- The cup that catches a dose of pills and is carried to the table by an older person with unsteady hands.
- Datum: centre of its seat in the robot's arch, z up.
- Seat: a round recess 42.6 mm across and 1.2 mm deep.
- A reflective infrared sensor, 6 mm across, lies at x -10, y 8, 0.4 mm below the seat. Its range is 0.2 to 3 mm.
- Pills fall from an opening 32 mm across, centred, at z 54. The arch's roof is at z 57.
- The cup is lifted out of the recess and drawn forward, under that opening.
- Holds up to 5 g of tablets; washed by hand daily; food contact.
- One with each robot, 20,000 a year.

Daily washing and the odd drop on a kitchen floor call for a tough food-grade plastic, and a clear one shows whether all pills have been taken. I mould it in copolyester.

The foot is 42 mm across and widens upward, which leaves it 0.2 mm free all round at the edge of its recess. Its rounded edge leads it in, so it finds its place easily. The underside is flat over the sensor, which then looks at it from 0.4 mm. How well it sees a clear cup is to be tested.

At 45 mm high the rim stays 9 mm under the falling pills' opening. That is enough to lift the cup out of its 1.2 mm recess and draw it forward. The mouth is 50 mm inside, 9 mm wider than the opening at each side, to catch bounces.

Walls are 2 mm and the floor is 3 mm. The sides lean 7.6°, which frees the cup from its mould and gives fingers a hold under the 54 mm rim. Rounded edges inside leave no corner for dust.

CAD program (CadQuery, mm):

```python
"""Cup."""

import cadquery as cq

CUP_FOOT = 42
CUP_RIM = 54
CUP_H = 45
CUP_WALL = 2

foot, rim = CUP_FOOT / 2, CUP_RIM / 2
cup = (
    cq.Workplane("XZ")
    .polyline([(0, 0), (foot, 0), (rim, CUP_H), (rim - CUP_WALL, CUP_H), (foot - CUP_WALL + 0.4, 3), (0, 3)])
    .close()
    .revolve(360, (0, 0, 0), (0, 1, 0))
)
cup = cup.edges(cq.selectors.NearestToPointSelector((0, 0, 3))).fillet(2)
cup = cup.faces("<Z").edges().fillet(2)
cup = cup.faces(">Z").edges().fillet(0.7)

result = cup
```
